An open bicycle basket has upright ribs of 6 mm aluminium rod, 6061-T4, and needs a hoop round them at mid-height and another as its rim; one hoop must serve both places. Measured from the basket's centre, the rib ends meet the rim at (±28, ±164.5), (±84, ±164.5), (±140, ±163), (±226.5, 0), (±226.5, ±56) and (±205, ±127) mm. At mid-height the ribs' outer faces lie 3 mm inside the same line. The handle pulls up with 59 N at the middle of each short side, or 84 N in overload, and the frame gets no heat treatment after joining. It stands in the rain, and 40,000 hoops are needed a year.

The rib positions draw the hoop: a rounded rectangle of 453 x 329 mm on its centre line. A corner radius of 99 mm carries it through the four corner points.

At mid-height the ribs' faces lie 3 mm inside that line, so a 6 mm rod just touches them from outside. At the rim the same rod sits on the rib ends.

The material is 6061-T4, like the ribs, so it welds to them and needs no treatment afterwards. If the rib under the handle gave no help at all, 84 N on a 112 mm span would bend the rod with 84 x 112 / 4 / 21.2 = 111 MPa, right at the 110 MPa yield. That rib takes part of the pull, so the hoop should hold, but a proof load must show it.

A wire bender makes the hoop from four straights and four equal arcs. A butt weld closes it, and powder coat keeps the weather off.

CAD program (FreeCAD, mm):

```python
"""Wall ring."""

from math import cos, radians, tan

import FreeCAD as App
import Part
from FreeCAD import Vector

WIRE = 6
MIDDLE_DROP = 90
BASE_L = 360
BASE_W = 236
RIB_KNEE = 17
RIB_LEAN = 14.5


def flare(lean):
    """How far a wall ring lies outside the hoop round the basket's bottom, BASE_L x BASE_W, on a rib of that lean."""
    return RIB_KNEE + MIDDLE_DROP * tan(radians(lean)) + WIRE / cos(radians(lean))


FLARE = flare(RIB_LEAN)
RING_L, RING_W, RING_R = BASE_L + 2 * FLARE, BASE_W + 2 * FLARE, 99

length = RING_L
width = RING_W
radius = RING_R

# ends of the straight runs
x = length / 2 - radius
y = width / 2 - radius

# middles of the corner arcs
mx = x + radius * cos(radians(45))
my = y + radius * cos(radians(45))

plan = Part.Wire([
    Part.LineSegment(Vector(-x, -width / 2, 0), Vector(x, -width / 2, 0)).toShape(),
    Part.Arc(Vector(x, -width / 2, 0), Vector(mx, -my, 0), Vector(length / 2, -y, 0)).toShape(),
    Part.LineSegment(Vector(length / 2, -y, 0), Vector(length / 2, y, 0)).toShape(),
    Part.Arc(Vector(length / 2, y, 0), Vector(mx, my, 0), Vector(x, width / 2, 0)).toShape(),
    Part.LineSegment(Vector(x, width / 2, 0), Vector(-x, width / 2, 0)).toShape(),
    Part.Arc(Vector(-x, width / 2, 0), Vector(-mx, my, 0), Vector(-length / 2, y, 0)).toShape(),
    Part.LineSegment(Vector(-length / 2, y, 0), Vector(-length / 2, -y, 0)).toShape(),
    Part.Arc(Vector(-length / 2, -y, 0), Vector(-mx, -my, 0), Vector(-x, -width / 2, 0)).toShape(),
])

profile = Part.Wire(Part.Circle(Vector(-x, -width / 2, 0), Vector(1, 0, 0), WIRE / 2).toShape())

result = plan.makePipeShell([profile], True, False)
Part.show(result)
```
